Design the hollow metal core that joins a rubber suction cup to its holder and carries the vacuum, down to -95 kPa. Take the face under the sealing ring as zero. Above it, the ring is 9.2 mm across and 1.0 mm thick when clamped, and its flexible inner lip, with a 3.7 mm bore, reaches up to 0.4 mm and must keep the ring on when the cup is off the holder. Then comes the holder's M4 x 0.7 port, 3 mm deep and countersunk to 4.3 mm.

Below zero, the rubber has a 9.2 mm seat at 1.3 mm, a 4.1 mm bore from there to 3.3 mm and a 6.1 mm pocket to 4.5 mm, with a 3.0 mm hole in its floor as the only way in for a tool. Tightening is 0.25 N m, 0.5 N m at most. The rubber must stay on at a 20 N pull, and 14.5 N acts sideways 6.4 mm below zero. Yearly need: 100,000.

Free-cutting brass, turned from bar and nickel plated, suits a small part with a through bore and two undercuts.

The stud is 3.3 mm long, so 2.3 mm enters the port. At 0.5 N m it pulls with about 625 N; a 2.0 mm bore leaves 4.6 mm² at the thread's root, which gives 136 MPa against a yield near 310 MPa. A relief of 3.5 mm by 0.8 mm catches the ring's lip behind the thread.

The 9.2 mm flange backs the ring almost out to its rim. The neck is 4.5 mm and the head 6.5 mm, each 0.4 mm over the rubber's bores, and the 1.7 mm neck squeezes the 2.0 mm rubber step. A 30 degree lead helps the head in.

A 2.5 mm key is 2.9 mm across corners and passes the 3.0 mm hole. Its socket is broached 2.5 mm deep in a pilot hole 3.0 mm deep, which leaves room for the chips.

The part in FreeCAD (millimetres):

```python
"""Connector."""

import FreeCAD as App
import Part
from FreeCAD import Vector
from math import cos, radians, sin, tan

THREAD_D = 4.0
STUD_L = 3.3
TIP_CHAMFER = 0.6
BORE_D = 2.0
COUNTERSINK_D = 2.6
SINK_ANGLE = 90
RELIEF_D = 3.5  # takes the sealing ring's lip
RELIEF_W = 0.8  # room to lift out the threading tool, which may score the relief, and for the trailing lip to drop in
FLANGE_D = 9.2  # backs the sealing ring almost out to its rim
FLANGE_T = 1.3
FLANGE_R = 0.1
NECK_D = 4.5
NECK_L = 1.7
HEAD_D = 6.5
HEAD_L = 1.5
LEAD_L = 1.0
LEAD_ANGLE = 30
EDGE_R = 0.3  # on the flange's back edge and the barb
SOCKET_AF = 2.55  # for an ISO 2936 key of 2.5 mm
SOCKET_DEPTH = 2.5
PILOT_D = 2.6
PILOT_DEPTH = 3.0
SOCKET_MOUTH_D = 3.2
DRILL_POINT = 140
NECK_END = FLANGE_T + NECK_L
SPIGOT_L = NECK_END + HEAD_L
NOSE_D = HEAD_D - 2 * LEAD_L * tan(radians(LEAD_ANGLE))
RELIEF_DEPTH = (THREAD_D - RELIEF_D) / 2


def corners(shape, *places):
    """The circular edges of a turned shape that lie at these (radius, height)."""
    return [e for e in shape.Edges if isinstance(e.Curve, Part.Circle)
            and any(abs(e.Curve.Radius - r) < 1e-5 and abs(e.Curve.Center.z - z) < 1e-5 for r, z in places)]


tip = (THREAD_D / 2, STUD_L)
flange_back, flange_face = (FLANGE_D / 2, -FLANGE_T), (FLANGE_D / 2, 0)
barb = (HEAD_D / 2, -NECK_END)

# Head, neck, flange, relief and stud
section = [(0, -SPIGOT_L), (NOSE_D / 2, -SPIGOT_L), (HEAD_D / 2, LEAD_L - SPIGOT_L), barb,
           (NECK_D / 2, -NECK_END), (NECK_D / 2, -FLANGE_T), flange_back, flange_face,
           (RELIEF_D / 2, 0), (RELIEF_D / 2, RELIEF_W), (THREAD_D / 2, RELIEF_W + RELIEF_DEPTH),
           tip, (0, STUD_L)]
profile = Part.makePolygon([Vector(r, 0, z) for r, z in section + section[:1]])
connector = Part.Face(profile).revolve(Vector(0, 0, 0), Vector(0, 0, 1), 360)
connector = connector.makeChamfer(TIP_CHAMFER, corners(connector, tip))
connector = connector.makeFillet(EDGE_R, corners(connector, barb, flange_back))
connector = connector.makeFillet(FLANGE_R, corners(connector, flange_face))

# Air passage
sink_h = COUNTERSINK_D / 2 / tan(radians(SINK_ANGLE / 2))
bore = Part.makeCylinder(BORE_D / 2, SPIGOT_L + STUD_L, Vector(0, 0, -SPIGOT_L))
countersink = Part.makeCone(0, COUNTERSINK_D / 2, sink_h, Vector(0, 0, STUD_L - sink_h))
connector = connector.cut(bore).cut(countersink)

# Key socket in its pilot hole
nose = Vector(0, 0, -SPIGOT_L)
pilot = Part.makeCylinder(PILOT_D / 2, PILOT_DEPTH, nose)
mouth = Part.makeCone(SOCKET_MOUTH_D / 2, 0, SOCKET_MOUTH_D / 2 / tan(radians(SINK_ANGLE / 2)), nose)
drill_point = Part.makeCone(PILOT_D / 2, 0, PILOT_D / 2 / tan(radians(DRILL_POINT / 2)),
                            Vector(0, 0, PILOT_DEPTH - SPIGOT_L))
socket_r = SOCKET_AF / 2 / cos(radians(30))
hexagon = [Vector(socket_r * cos(radians(60 * i)), socket_r * sin(radians(60 * i)), -SPIGOT_L) for i in range(6)]
socket = Part.Face(Part.makePolygon(hexagon + hexagon[:1])).extrude(Vector(0, 0, SOCKET_DEPTH))
connector = connector.cut(pilot).cut(mouth).cut(drill_point).cut(socket)

result = connector.removeSplitter()
Part.show(result)
```
